In a mop robot a hollow brass post carries one pole of the motor current, and a brass pin on its axis carries the other. We need the insulator that holds the pin in the post, one at each end, so 200,000 a year.

The post's bore is 4.5 mm, its length 20 mm, and its upper end face reaches out to 7 mm diameter inside an 8 mm threaded nut. The pin is 2.5 mm thick, knurled where it is held, and has a 6 mm head that rests on the upper insulator. A sprung contact presses on that head with about 1 N while it turns, so the pin must stay central and firm. The supply is 3.7 V. A lead is soldered to the pin's lower end after assembly, and the air is damp.

Two press fits in one small sleeve do the whole job, with no glue or clip. The outside is 4.6 mm for the 4.5 mm bore and narrows to 4.2 mm at its end, so it starts easily. The inside is 2.48 mm, and the pin's knurl bites into it. That leaves about 1 mm of plastic all round.

The material must keep its grip for years and survive the heat of soldering nearby. Glass-filled PA6 creeps little and stands that heat better than ABS or acetal would. It is injection moulded, parted at the flange.

The sleeve is 4 mm long, and the two bushes, at opposite ends of the post, keep the pin from tilting. The flange is 6.8 mm across and 0.8 mm thick. It stops the bush at the post's face, carries the pin's head, and reaches 0.4 mm beyond it, so that metal can't bridge to the post. At 3.7 V this distance is ample.

The part in CadQuery (millimetres):

```python
"""Post bush."""

import cadquery as cq

POST_BORE = 4.5
BUSH_L, BUSH_FLANGE = 4, (6.8, 0.8)
POLE_D = 2.5


def turned(section):
    """Revolves a section of (radius, height) points about z."""
    return cq.Workplane("XZ").polyline(section).close().revolve(360, (0, 0, 0), (0, 1, 0))


(flange_d, flange_h), r, bore = BUSH_FLANGE, POST_BORE / 2 + 0.05, POLE_D / 2 - 0.01
bush = turned([(bore, 0.3 - BUSH_L), (bore + 0.15, -BUSH_L), (r - 0.2, -BUSH_L), (r, 0.4 - BUSH_L), (r, 0), (flange_d / 2, 0),
               (flange_d / 2, flange_h), (bore + 0.3, flange_h), (bore, flange_h - 0.3)])

result = bush
```
